The same plain bearing serves the bottom rollers and front wheels of a tracked base. It is pressed into a steel carrier with a 48 mm bore, 38 mm of which is available, and turns on a hardened journal of 41.92 mm. The carrier is then pressed into the wheel's 75 mm bore, for which it is 0.09 mm oversize. Beside the carrier's inner end stands a fixed collar, 54 mm across, 3 mm away. The bearing must take side thrust against it and leave a little play.

Oil comes from a 5 mm hole in the journal, halfway along those 38 mm, on one side only. It has to spread all round.

The front wheel gives the worst load, 54 kN on one bearing when the track jams. At full travel speed the surfaces slide at about 0.12 m/s there, and at 0.43 m/s in the rollers. Grit is kept out by face seals. Quantity: 3,360 a year.

Slow, heavily loaded and oiled: phosphor bronze suits this, and it turns easily from tube.

The bush is 38 mm long. Less the oil groove and the end chamfers, 32 mm carries, so the jammed track presses with 54,000 / (42 × 32) = 40 MPa. That lasts only for the shock.

The outside is 48.09 mm, a press fit in the carrier. Its 0.09 mm of interference closes the bore by about 0.08, and pressing the carrier into the wheel takes about 0.03 more. I turn the bore to 42.15. It ends near 42.04 and leaves about 0.12 mm on the journal, which suits a slow, oiled bearing, with no reaming afterwards.

A flange of 56 mm, 2.7 thick, covers the collar's face and takes the thrust. It leaves 0.3 mm of play.

A groove, 5 wide and 0.8 deep, runs round the middle of the bore. It lies over the journal's oil hole and carries the oil round to the loaded side.

CAD program (OpenSCAD, mm):

```openscad
// Roller bush.

$fn = 180;

SLEEVE_FROM = 9;
PRESS = 0.09;
BUSH_D = 48;
BUSH_TO = 47;
BUSH_FLANGE_D = 56;
BUSH_FLANGE_T = 2.7;
OIL_GROOVE_W = 5;  // round the middle of every bush
OIL_GROOVE_DEPTH = 0.8;
CLOSE_IN = 0.15;
JOURNAL_D = 42;
CHAMFER = 0.5;

module ring_section(bore, outside, z0, z1) {
    translate([bore / 2, z0])
        square([(outside - bore) / 2, z1 - z0]);
}

// The flange lies below z = 0.
module flanged_bush_section(bore, outside, length, flange, thick) {
    inner = (bore + CLOSE_IN) / 2;
    outer = (outside + PRESS) / 2;
    polygon([
        [inner + CHAMFER, -thick],
        [flange / 2, -thick],
        [flange / 2, 0],
        [outer, 0],
        [outer, length - CHAMFER],
        [outer - CHAMFER, length],
        [inner + CHAMFER, length],
        [inner, length - CHAMFER],
        [inner, -thick + CHAMFER]
    ]);
}

module oil_groove_section(bore, length) {
    ring_section(bore, bore + CLOSE_IN + 2 * OIL_GROOVE_DEPTH,
                 (length - OIL_GROOVE_W) / 2, (length + OIL_GROOVE_W) / 2);
}

bore = JOURNAL_D;
outside = BUSH_D;
length = BUSH_TO - SLEEVE_FROM;
flange = BUSH_FLANGE_D;
thick = BUSH_FLANGE_T;

rotate_extrude()
    difference() {
        flanged_bush_section(bore, outside, length, flange, thick);
        oil_groove_section(bore, length);
    }
```
